In a Pirani vacuum gauge a fine heated filament hangs parallel to two feedthrough pins, and something must hold and connect its lower end. The pins, A and B, are 1 mm thick, 6.12 mm apart, and end 6 mm below the feedthrough's face. The filament's upper end is welded to pin A. Its lower end goes to a nickel-chromium ribbon in line with pin A, 13 to 15.5 mm below the face. That ribbon is carried by your part, with its last 1 mm left free for the filament's weld.

Your part is joined to the side of pin B that faces A, at least 2.5 mm below the face to spare the glass, and mustn't touch A. The tube's floor is 17.5 mm down. The filament runs at 125 C, and its cold end should follow the feedthrough's temperature. It works in vacuum; we need 2,000 a year.

The filament's end should stay at the feedthrough's temperature, so heat conduction picks the material. I braze the part to pin B, and from there to the tip is about 12.4 mm of 1 mm wire. In oxygen-free copper that is 0.0124 m / (390 W/mK x 0.785 mm²) = 40 K/W, so 10 mW warms the tip 0.4 K above the pin. Stainless wire would let it rise about 10 K.

The part is cut wire with two opposite bends in one plane. A 9 mm leg starts 2.5 mm below the face and runs down beside pin B. A 5.14 mm crank then brings the axis under pin A, and a 3 mm tail ends 14.5 mm below the face. That leaves 1.5 mm of straight tail to braze the ribbon on, and the ribbon's last 1 mm free.

The crank passes 5 mm below the end of pin A, so the two cannot short. Both bends have a 1.5 mm centre radius, one and a half times the wire.

CAD program (CadQuery, mm):

```python
"""Pirani support. Runs down one pin, and ends in line with the next.

z = 0 is its upper end, 2.5 mm below the feedthrough's face.
"""

from math import radians, sin
import cadquery as cq

PINS = 8
PIN_R = 8
PIN_D = 1
PIN_START = 180 / PINS
PIN_NEAR = PIN_R * sin(radians(PIN_START))
SET_DOWN = 0.02
WIRE_R = 1.5
SUPPORT_LEG = 9
SUPPORT_TAIL = 3
LAP = PIN_D / 2 - SET_DOWN  # from pin B's axis to the near side of this wire, which is brazed on
SUPPORT_ARM = 2 * PIN_NEAR - LAP - PIN_D / 2

path = (
    cq.Workplane("XZ")
    .moveTo(0, 0)
    .lineTo(0, -SUPPORT_LEG + WIRE_R)
    .tangentArcPoint((WIRE_R, -SUPPORT_LEG), relative=False)
    .lineTo(SUPPORT_ARM - WIRE_R, -SUPPORT_LEG)
    .tangentArcPoint((SUPPORT_ARM, -SUPPORT_LEG - WIRE_R), relative=False)
    .lineTo(SUPPORT_ARM, -SUPPORT_LEG - SUPPORT_TAIL)
)

result = cq.Workplane("XY").circle(PIN_D / 2).sweep(path)
```
